Please design a short cantilever axle for one track roller that supports the tail of a sliding rail.

Datum is the inner face of a steel plate, 10 mm thick, with a 10.5 mm hole for an M10 × 25 screw from behind. The roller is bought: 15 mm bore, 35 mm outside, 19 mm wide, sealed. Its near face must stand 33 mm from the plate, and its inner ring stands still. The rail runs directly on the roller, so its underside is 17.5 mm above the axis. Nothing may come that high.

The rail presses down with about 200 N at most. The roller has to come off for service without special tools beyond circlip pliers. Ten a year.

The roller's centre sits 42.5 mm from the plate, so 200 N gives 8.5 N·m at the root. A turned C45 pin screwed endwise against the plate handles this, and the plate needs only its plain hole.

The first 33 mm is 20 mm in diameter. It gives the screw a broad face to pull against and ends in a shoulder that places the roller. Round the thread, the section sees 8,500 / 736 = 12 MPa.

The seat is 14.98 mm, a sliding fit, since the inner ring doesn't turn. A groove for a 15 mm circlip starts 19.1 mm past the shoulder. It is 1.1 mm wide and the circlip 1 mm thick, which leaves the roller 0.2 mm in all. The axle is 56.2 mm long in all.

The M10 thread is 18 mm deep. The screw enters 15 mm, so it clamps before it bottoms. The finished axle is blackened.

The model, in CadQuery:

```python
"""Wheel axle."""

import cadquery as cq

ROLLER_W = 19
ROLLER_BORE = 15
ROLLER_SEAT = ROLLER_BORE - 0.02  # a sliding fit, as its inner ring stands still
SPACER_D = 20
WHEEL_STAND = 33
WHEEL_SCREW = 10
WHEEL_TAP = 18
CYLINDER_PIN = 19.05
CLIPS = {15: (14.3, 1), 16: (15.2, 1), CYLINDER_PIN: (18, 1.2), 20: (19, 1.2)}  # DIN 471: groove and thickness
PITCH = {3: 0.5, 4: 0.7, 5: 0.8, 6: 1, 8: 1.25, 10: 1.5, 16: 2}


def tapped(part, face, d, depth):
    """A blind tapped hole with its core hole, which runs three pitches deeper."""
    part = part.faces(face).workplane(origin=(0, 0, 0)).hole(d, depth)
    return part.faces(face).workplane(origin=(0, 0, 0)).hole(round(d - PITCH[d], 1), depth + 3 * PITCH[d])


def turned(*profile):
    """A round piece from its half section: radius, z."""
    return cq.Workplane("XZ").polyline(profile).close().revolve(360, (0, 0), (0, 1))


def clip_end(d, z):
    """The half section of a shaft's end, from its circlip's groove at z."""
    r, (groove, t) = d / 2, CLIPS[round(d)]
    return [(r, z), (groove / 2, z), (groove / 2, z + t + 0.1), (r, z + t + 0.1), (r, z + t + 2.1), (r - 1, z + t + 3.1), (0, z + t + 3.1)]


WHEEL_GRIP = WHEEL_STAND + ROLLER_W + 0.1

axle = turned((0, 0), (SPACER_D / 2, 0), (SPACER_D / 2, WHEEL_STAND), (ROLLER_SEAT / 2, WHEEL_STAND), *clip_end(ROLLER_SEAT, WHEEL_GRIP))
axle = tapped(axle, "<Z", WHEEL_SCREW, WHEEL_TAP)

result = axle
```
